A handheld dispenser pushes and pulls the HDPE piston head of a disposable 50 mL tip through this rod, 500,000 a year, with 70 N in a quick step, up to 80 N when the seal is tight, and up to 55 N on the pull. Taking the floor edge of the head's round socket as zero, the socket is 30.0 mm across there, widens by 5° a side and is 1.5 mm deep; its floor falls at 30° toward the middle, where a 3 mm stub rises to 3.3 mm; the join must be permanent and dry. The dispenser's clamp needs a collar 13.6 mm across from 93.9 to 95.3 mm, then a 4.6 mm stem with 7 mm rings at 98.7 to 100.1, 101.9 to 103.3 and 104.9 to 106.7 mm, and a 7 mm button from 109.4 to 110.5 mm; mould slides can't move at an angle.

Choosing the head's own HDPE lets the two be spin-welded, with no glue. The foot's rim is up to 0.3 mm larger than the socket, after a 0.4 mm lead-in, and this excess melts as the foot spins down to its seat. The foot is a hollow cone at 20°, about 1.5 mm thick, which clears the stub and puts the push near the head's edge.

Above it the rod is a cross, 13.2 mm wide with 1.5 mm ribs, since a solid bar would cool slowly and sink. It buckles at about 220 N (250 mm⁴, 800 MPa, 94 mm). The ribs flare out over the foot to spread the load. The stem's cross has about 12 mm², so 80 N gives under 7 MPa, against a yield of about 25 MPa. The foot's local stress is higher and needs a cycling test.

It is injection moulded lying in the parting face, with one straight side core for the hollow. One stem rib widens between the upper rings; test it in the clamp.

The model, in CadQuery:

```python
"""Piston rod, along z. Heights start at the outlet of the tip's barrel; the brief's zero, the socket's floor edge, is at z = 51.97."""

from math import cos, radians, tan
import cadquery as cq

DRAFT = 1
EDGE_R, ROOT_R = 0.25, 0.4  # outside and inside corners
CONE_ANGLE = 30  # slope of the barrel's floor and of the piston's head
BORE_R = 35.7 / 2  # 1 mL a millimetre, so the bore and its even wall have no draft
WALL = 1.0
NOZZLE_L = 42.5
NOZZLE_ROOT_R = 3.4
HEAD_R = BORE_R - 0.15  # guides the piston, so that it tilts 3 degrees at most
HEAD_T = 1.4
SKIRT_H = 3.4
ROD_R, RIB_T = 6.6, 1.5
COLLAR_R, COLLAR_Z, COLLAR_T = 6.8, 145.9, 1.4
FOOT_R, FOOT_ANGLE = 15.0, 20  # bears close to the skirt, so that pressure doesn't draw the lip off the bore
FLARE_H, FLARE_R, TOE_R = 2.0, 8.0, 14.0  # the ribs spread their load over the foot
WELD_H, WELD_TAPER, SEAT_W = 1.2, 5, 0.3  # the foot's rim, and the seat that sets its depth
WELD_OVER, WELD_LEAD = 0.3, 0.4  # shear joint: what melts off the rim's diameter, and its lead-in
BOSS_R, BOSS_W = 15.2, 2.0  # on the foot, keeps the gate's scar above the weld
STEM_R, STEM_RIB_T = 2.3, 1.7
RING_R = 3.5
RINGS = [(150.7, 1.4), (153.9, 1.4), (156.9, 1.8)]  # underside, thickness
BUTTON_Z, BUTTON_T, BUTTON_CONE = 161.4, 1.1, 0.7


def cone_z(r, above=0.0):
    """Height at radius r of the barrel's outer cone, or of a face that lies parallel above it."""
    return NOZZLE_L + (r - NOZZLE_ROOT_R) * tan(radians(CONE_ANGLE)) + above / cos(radians(CONE_ANGLE))


def back(r):
    """The point at radius r on the dry side of the piston's cone."""
    return r, cone_z(r, WALL + HEAD_T)


def weld(height, over=0.0):
    """The point at that height on the taper between the rod's foot and its socket, or on a diameter so much over it."""
    return FOOT_R + over / 2 + height * tan(radians(WELD_TAPER)), back(FOOT_R)[1] + height


def apex(r, z):
    """Where a face of the rod's foot through that point meets the axis."""
    return 0, z + r * tan(radians(FOOT_ANGLE))


TAPER = tan(radians(DRAFT))
LENGTH = BUTTON_Z + BUTTON_T
LIP_TOP = cone_z(HEAD_R, WALL) + SKIRT_H
SEAT = back(FOOT_R - SEAT_W)


def turned(*points):
    """A solid of revolution about Z from the corners (radius, height) of its half section."""
    return cq.Workplane("XZ").polyline(points).close().revolve(360, (0, 0, 0), (0, 1, 0))


def cross(radius, thick, bottom, top):
    """Four ribs that thin toward their edges, with rounded roots."""
    c = thick / 2 / (1 + TAPER)
    end = 2 * radius
    w = thick / 2 - end * TAPER
    outline = [
        (c, c), (w, end), (-w, end),
        (-c, c), (-end, w), (-end, -w),
        (-c, -c), (-w, -end), (w, -end),
        (c, -c), (end, -w), (end, w),
    ]
    plane = cq.Workplane("XY", origin=(0, 0, bottom))
    return (
        plane.polyline(outline).close().extrude(top - bottom)
        .edges("|Z")
        .edges(cq.selectors.BoxSelector((-thick, -thick, bottom), (thick, thick, top)))
        .fillet(ROOT_R)
        .intersect(plane.circle(radius).extrude(top - bottom))
    )


rim, top = weld(WELD_H, WELD_OVER), COLLAR_Z + COLLAR_T / 2
toe, knee = (TOE_R, rim[1]), (ROD_R, LIP_TOP + FLARE_H)

# Ribs that flare out over a conical foot, which is hollow underneath
side = (
    turned((0, SEAT[1]), toe, knee, (ROD_R, top), (0, top))
    .edges("%CIRCLE").edges(">>Z[1]").fillet(FLARE_R)
)
foot = turned((0, SEAT[1]), SEAT, weld(0), weld(WELD_LEAD, WELD_OVER), rim, apex(*rim))
boss = (
    cq.Workplane("XY", origin=(0, 0, rim[1]))
    .box(BOSS_W, BOSS_R, LIP_TOP - rim[1], centered=(True, False, False))
)
rod = (
    cross(FOOT_R, RIB_T, SEAT[1], top)
    .intersect(side)
    .union(foot)
    .union(boss)
    .cut(turned((0, SEAT[1]), SEAT, apex(*SEAT)))
)

# Stem
rod = rod.union(cross(STEM_R, STEM_RIB_T, COLLAR_Z, BUTTON_Z))

# Collar, rings and button
under = BUTTON_Z - BUTTON_CONE
discs = [
    turned((0, z - r * TAPER), (r, z), (r, z + t), (0, z + t + r * TAPER))
    for r, z, t in [(COLLAR_R, COLLAR_Z, COLLAR_T), *((RING_R, z, t) for z, t in RINGS)]
]
discs.append(
    turned((0, under - STEM_R * TAPER), (STEM_R + EDGE_R, under), (RING_R, BUTTON_Z),
           (RING_R, LENGTH), (0, LENGTH))
)
for disc in discs:
    rod = rod.union(
        disc.edges("%CIRCLE").filter(lambda e: e.radius() > RING_R - EDGE_R).fillet(EDGE_R)
    )

# One rib runs on to the edge between the upper rings
rib_l = RING_R - EDGE_R
rib_w = STEM_RIB_T / 2 - rib_l * TAPER
rod = rod.union(
    cq.Workplane("XY", origin=(0, 0, RINGS[1][0] + EDGE_R))
    .polyline([(-STEM_RIB_T / 2, 0), (STEM_RIB_T / 2, 0), (rib_w, rib_l), (-rib_w, rib_l)])
    .close()
    .extrude(RINGS[2][0] - RINGS[1][0])
)

result = rod
```
